Design the front arm of a racing quadcopter, which joins one motor to the frame plate above. Right-hand side, from the craft's middle, x right, y forward:

- Motor axis at (90.9, 90.9). Its 26 mm base has four M3 threads, one pair 16 mm apart, the other 19 mm, at 45° to its leads. The shaft's end in the middle must stay free.
- The leads point inboard and 36° back. They are soldered to a board under the arm, on 2.2 mm lands 17, 20 and 17 mm from the axis and −1.8, 0 and 1.8 mm to the side.
- Frame plate: edge at x = 32.5; M3 threads at (27, 56.5), (21, 39.5), (7, 67); 2.5 mm dowels at (6, 38.5), (22, 68.5).
- A plug, 13 × 5.2 mm, rises from the board at (8.8, 47.5).
- The battery plate ends at y = 32.5.

Thrust is 8.7 N upward. The left side mirrors all this, but takes the same motor. Owners break arms, so spares must be cheap. 6,000 a year, both sides together.

A flat plate can be turned over, so one shape serves both sides. I rout it from 3 mm phenolic laminate. Carbon would be stiffer, but spares must be cheap.

The arm runs outward from its root, then turns forward to a 30 mm round motor pad. Where it leaves the frame plate it is about 28 mm wide: 8.7 N × 64 mm = 560 N mm over 28 × 3² / 6 = 42 mm³, or 13 MPa. Phenolic breaks at around 100 MPa.

The motor holes are four radial slots that suit both 16 and 19 mm, so the motor still fits when the arm is turned over. A 7 mm hole frees the shaft's end.

A window, 7 × 6.6 mm, lets the leads down to their lands and clears each by 0.4 mm.

The plug's notch is open at the inner edge, since the plug ends only 1.3 mm from it. Screw holes are 3.2 mm. Dowel holes are 2.6 mm, so the arm slides on by hand.

CAD program (build123d, mm):

```python
"""Front arm."""

import functools
import math
from build123d import *

DIAGONAL = 257
MOTOR_XY = DIAGONAL / 2 / math.sqrt(2)
ARM_T = 3
M3_HOLE = 3.2
DOWEL_HOLE = 2.6
ARM_OUTLINE = {
    1: [(1, 34, 2), (24, 34, 4), (33, 44, 6), (65, 51.5, 25), (96, 82, 0), (80, 100, 0), (61, 80.5, 25), (33, 72.5, 30), (1, 72.5, 2)],
    -1: [(1, -24, 2), (30.5, -24, 8), (90, -80.5, 0), (82, -100, 0), (34, -61.5, 10), (1, -61.5, 2)]}
PAD_R, PAD_BLEND, CLIP_HOLE = 15, 4, 7
LEAD_ANGLE = 36  # the motor leads point this far from straight inboard
LEAD_PADS = [(17, -1.8), (20, 0), (17, 1.8)]
LEAD_WINDOW_R = 1.5
ARM_BOLTS = {1: [(27, 56.5), (21, 39.5), (7, 67)], -1: [(27, -55), (22, -29), (7, -58)]}  # no head lies over the pack
ARM_DOWELS = {1: [(6, 38.5), (22, 68.5)], -1: [(6, -28.5), (19, -57.5)]}
WINDOW_R = 2
BULLET_X = 8.8
BULLET_L = 13
BULLET_W = 5.2
ARM_PLUG_Y = 47.5
MOUNT = (16, 19)


def rounded_outline(corners):
    """A face through corners x, y, each rounded to its radius."""
    with BuildSketch() as outline:
        with BuildLine():
            Polyline(*[(x, y) for x, y, _ in corners], close=True)
        make_face()
        for x, y, radius in corners:
            if radius:
                fillet(outline.vertices().sort_by_distance((x, y, 0))[0], radius)
    face = outline.face()
    return face if face.normal_at().Z > 0 else -face


def motor_place(end, side=1):
    """A motor's mounting face in plan, with x along its leads."""
    return Location((side * MOTOR_XY, end * MOTOR_XY), (0, 0, 90 + side * (90 + end * LEAD_ANGLE)))


@functools.cache
def arm_blank(end):
    """What an arm and its board share: outline, screw and dowel holes, and motor slots."""
    with BuildSketch() as blank:
        add(rounded_outline(ARM_OUTLINE[end]))
        with Locations(motor_place(end)):
            Circle(PAD_R)
        fillet(blank.vertices().sort_by_distance(motor_place(end).position)[:2], PAD_BLEND)
        with Locations(*ARM_BOLTS[end]):
            Circle(M3_HOLE / 2, mode=Mode.SUBTRACT)
        with Locations(*ARM_DOWELS[end]):
            Circle(DOWEL_HOLE / 2, mode=Mode.SUBTRACT)
        with Locations(motor_place(end)):
            Circle(CLIP_HOLE / 2, mode=Mode.SUBTRACT)
            with PolarLocations(sum(MOUNT) / 4, 4, 45):
                SlotCenterToCenter((MOUNT[1] - MOUNT[0]) / 2, M3_HOLE, mode=Mode.SUBTRACT)  # motor holes 16 and 19 apart, either way round
    return blank.face()


end = 1

with BuildSketch() as lead_window:
    Polygon(*LEAD_PADS, *[(x - 1, y) for x, y in (LEAD_PADS[2], LEAD_PADS[0])], align=None)
    offset(amount=LEAD_WINDOW_R)
with BuildPart() as plate:
    with BuildSketch():
        add(arm_blank(end))
        with Locations((BULLET_X - 2, end * ARM_PLUG_Y)):
            RectangleRounded(BULLET_L + 6, BULLET_W + 1.4, WINDOW_R, mode=Mode.SUBTRACT)  # room for the plug
        with Locations(motor_place(end)):
            add(lead_window.sketch, mode=Mode.SUBTRACT)
    extrude(amount=ARM_T)

result = plate.part
```
